Small drone, four rotors, each driven by a motor that lies at right angles to the rotor's axis. Design the pinion on the motor's shaft.

Distances are along the motor's axis, from the rotor's axis:
- Motor face at 11.2 mm. Its nose, 3 mm across, ends at 10.7.
- Shaft 1.0 mm in diameter, tip at 6.6, with a straight knurl, 1.08 mm across its ridges, from 7.2 to 9.8.
- The mating nylon crown gear has 45 teeth, module 0.4, 20° pressure angle and a profile shift of −0.3. Its teeth lie between 6.5 and 9.0 mm radius, and all their lines meet where the two axes cross. The ratio is 5 to 1. Total backlash is 0.14 mm, half of it from each gear.
- On assembly the pinion passes through an opening of 5.4 mm.

It turns at up to 37,500 rpm, greased, with 3.1 mN m if the rotor is blocked. We fit 400,000 a year.

A ratio of 5 to 45 teeth gives nine teeth. With so few, a standard tooth is weak at its root, so I shift the profile outward by 0.3 module to match the gear's −0.3.

Because the gear's tooth lines meet at the crossing of the axes, the pinion is a straight bevel that shrinks toward that point. Its teeth run from 6.5 to 9.3 mm, a little past the gear's rim. The largest diameter is 4.7 mm and passes the 5.4 mm opening. At the small end about 0.5 mm is left between tooth root and bore.

I mould it in acetal, which runs well on greased nylon. The 0.99 mm bore is pressed on the knurl, which carries the torque without a key.

A 2.8 mm hub behind the teeth takes the pin gate on its end face. The hub stops at 10.0 mm, so 0.7 mm is left for the gate's vestige before the motor's nose. Teeth and bore are formed in the same mould half, which keeps them concentric. Below the base circle I make the flanks radial, so that the teeth leave that half cleanly. Flanks turned inward there by only 1° toward the root would be undercut by up to 0.025 mm a side, and each tooth's root would be narrower by the same 0.025 mm a side.

CAD program (build123d, mm):

```python
"""Pinion. Straight bevel pinion along z; the apex of its cones is the origin, on the rotor's axis."""

import math
from build123d import *

RIB_DRAFT = 0.75
MOTOR_SHAFT = 1.0
MOTOR_X = 11.2
MODULE, PINION_TEETH, GEAR_TEETH, SHIFT, BACKLASH, PRESSURE = 0.4, 9, 45, 0.3, 0.14, 20
GEAR_R, GEAR_INNER = MODULE * GEAR_TEETH / 2, 6.5
PINION_GAP = 1.2  # from the can's face, so that the gate's vestige on the hub clears the motor's nose


def tan(angle):
    return math.tan(math.radians(angle))


def polar(r, angle):
    return r * math.cos(math.radians(angle)), r * math.sin(math.radians(angle))


def post(x, y, root, tip, d, draft=RIB_DRAFT):
    """A boss or core pin along z, d across at its tip and wider toward its root."""
    length = abs(tip - root)
    base = Plane((x, y, root), x_dir=(1, 0, 0), z_dir=(0, 0, tip - root))
    return Solid.make_cone(d / 2 + length * tan(draft), d / 2, length, base) if draft else Solid.make_cylinder(d / 2, length, base)


pitch = MODULE * PINION_TEETH / 2
base, root, tip = pitch * math.cos(math.radians(PRESSURE)), pitch - (1.25 - SHIFT) * MODULE, pitch + (0.9 + SHIFT) * MODULE
involute = lambda r: math.degrees(math.sqrt(max((r / base) ** 2 - 1, 0)) - math.acos(min(base / r, 1)))
half = math.degrees((math.pi * MODULE / 2 + 2 * SHIFT * MODULE * tan(PRESSURE) - BACKLASH / 2) / (2 * pitch)) + involute(pitch)

def section(z):
    at = lambda r, angle: Vector(*polar(r * z / GEAR_R, angle), z)
    edges = []
    for k in range(PINION_TEETH):
        a = 360 * k / PINION_TEETH
        up, down = ([at(r, a + s * (half - involute(r))) for r in (base, (base + tip) / 2, tip)] for s in (-1, 1))
        # radial flanks below the base circle, so that the tapering teeth leave the mould
        feet_ = [at(root, a - half), at(root, a + half), at(root, a + 360 / PINION_TEETH - half)]
        edges += [Edge.make_line(feet_[0], up[0]), Edge.make_three_point_arc(*up), Edge.make_line(up[2], down[2]),
                  Edge.make_three_point_arc(*down[::-1]), Edge.make_line(down[0], feet_[1]), Edge.make_line(feet_[1], feet_[2])]
    return Wire(edges)

with BuildPart() as pinion:
    add(Solid.make_loft([section(GEAR_INNER), section(GEAR_R + 0.3)], ruled=True))
    add(post(0, 0, GEAR_R + 0.2, MOTOR_X - PINION_GAP, 2.8))
    add(post(0, 0, 0, MOTOR_X, MOTOR_SHAFT - 0.01, 0), mode=Mode.SUBTRACT)

result = pinion.part
```
